Openings in the back of a laser head's housing must be closed against glass dust by a cover that can be taken off for service; 300 are needed a year. Measured from the beam axis (x) and the housing's underside (z), the openings span x -31.5 to 15.7 mm and z 11.5 to 34 mm, and an O-ring of 1 mm cord runs 1.45 mm outside them, squeezed by 0.2 mm with about 1 N per mm of length. The cover lies in a recess 1.6 mm deep, from x -35.3 to 19.3 and z 4 to 41.3 with 3.3 mm corners, with M2 threads at x -21.5 and 10.5, z 7.3 and 38, and the machine's flat mounting plate lies over it.

Nothing may stand above the recess, so this is a flat sheet of 5052, 1.5 mm thick, which ends 0.1 mm below the mounting plate. Its outline and holes are cut by laser, which needs no press tool, and the four cones are then cut with a countersink.

The four screws are countersunk. Their cones are 1.05 mm deep and leave 0.45 mm of straight hole.

The thickness must also keep the seal pressed at the left end, which overhangs the screws by 11.5 mm. About 25 N acts there on a strip 37 mm wide, which bends it by a few hundredths of a millimetre, well within the squeeze. The outline keeps 0.3 mm of room all round, so the cover drops in and the screws place it.

The part in CadQuery (millimetres):

```python
"""Rear cover, drawn lying flat: x is from the beam axis, and y is the height above the housing's underside.

The outer face, with the countersinks, is at z = 0; the face toward the housing is at z = 1.5.
"""

import cadquery as cq

CLEARANCE = {1.6: 1.8, 2: 2.4, 2.5: 2.9, 3: 3.4, 4: 4.4}
COUNTERSINK = {1.6: 3, 2: 4.5, 2.5: 5.6}
REAR_X0, REAR_X1, REAR_H0, REAR_H1, REAR_R, REAR_T = -35, 19, 4.3, 41, 3, 1.5  # rear cover
REAR_SCREWS = [(x, h) for x in (-21.5, 10.5) for h in (REAR_H0 + 3, REAR_H1 - 3)]

cover = (
    cq.Workplane("XY")
    .box(REAR_X1 - REAR_X0, REAR_H1 - REAR_H0, REAR_T, centered=False)
    .translate((REAR_X0, REAR_H0, 0))
    .edges("|Z")
    .fillet(REAR_R)
)

# The YX plane looks out of the outer face; its local coordinates are (y, x).
cover = (
    cover.copyWorkplane(cq.Workplane("YX"))
    .pushPoints([(h, x) for x, h in REAR_SCREWS])
    .cskHole(CLEARANCE[2], COUNTERSINK[2], 90)
)

result = cover
```
